- Streamlined end for the pod of a small underwater thruster; one design for both ends.
- Datum: centre of the pod's end face, 42 mm across; z outward, mm.
- Pilot holes of 1.8 at x ±14, at least 6.5 deep, for 2.2 x 9.5 tapping screws.
- On one end the shaft stands out to z 8, with an 11 mm collar round it.
- There a 5 mm motor lead also leaves sideways toward +y, crossing the pod's edge at about z 4.
- On the other end nothing comes out, but the pod must flood and drain.
- Flooded at 100 m, so no pressure difference; knocks and flow only.
- 640 a year.

At 640 a year from one shape, a mould pays, and polycarbonate stands the knocks. The cone starts at the pod's 42 mm and closes over 33 mm. Its wall is 2.2 mm, since water stands on both sides.

One notch, 7.6 mm wide and 8.5 mm high, does two jobs: it passes the lead at one end of the pod and lets water in at the other. It opens at the rim, so the core forms it and the mould needs no slide. A 2 mm hole in the tip lets trapped air out.

Each screw sinks into a tapered well and seats on 4 mm of plastic, which leaves 5.5 mm of its length in the pod. The wells open outward along the draw, so plain pins form them. The shaft and collar fit inside the hollow.

The part in build123d (millimetres):

```python
"""Cone. Fairing for either end of the pod; the notch passes the lead, or lets the water in, and the hole in the tip lets the air out."""

from build123d import *

POD_R = 21
CONE_L = 33
CONE_WALL = 2.2
CONE_SCREW_X, CONE_SEAT, CONE_VENT = 14, 4, 2
UP, DOWN = (Align.CENTER, Align.CENTER, Align.MIN), (Align.CENTER, Align.CENTER, Align.MAX)


def hole(d, depth):
    Cylinder(d / 2, depth, align=DOWN, mode=Mode.SUBTRACT)


def ogive(inset):
    r, h = POD_R - inset, CONE_L - 1.2 * inset
    with BuildPart() as solid:
        with BuildSketch(Plane.XZ):
            with BuildLine():
                Bezier((r, 0), (r - 0.3, 0.42 * h), (0.55 * r, 0.78 * h), (0.2 * r, h), (0, h))
                Polyline((0, h), (0, 0), (r, 0))
            make_face()
        revolve(axis=Axis.Z)
    return solid.part


def cone_notch():
    with BuildPart() as notch:
        with BuildSketch(Plane.XZ.offset(-12)):
            with BuildLine():
                Polyline((-3.4, 5.4), (-3.8, 0), (3.8, 0), (3.4, 5.4))
                ThreePointArc((3.4, 5.4), (0, 8.5), (-3.4, 5.4))
            make_face()
        extrude(amount=-12)
    return notch.part


with BuildPart() as room:
    add(ogive(CONE_WALL))
    with BuildSketch():
        with GridLocations(2 * CONE_SCREW_X + 12.4, 1, 2, 1):
            SlotOverall(20, 7.6)
    extrude(amount=CONE_L, taper=-1, mode=Mode.SUBTRACT)
with BuildPart() as cone:
    add(ogive(0))
    add([room.part, cone_notch()], mode=Mode.SUBTRACT)
    with Locations((0, 0, CONE_SEAT)), GridLocations(2 * CONE_SCREW_X, 1, 2, 1):
        Cone(2.3, 2.8, CONE_L - CONE_SEAT, align=UP, mode=Mode.SUBTRACT)
        hole(2.5, CONE_SEAT)
    Cylinder(CONE_VENT / 2, CONE_L, align=UP, mode=Mode.SUBTRACT)

result = cone.part
```
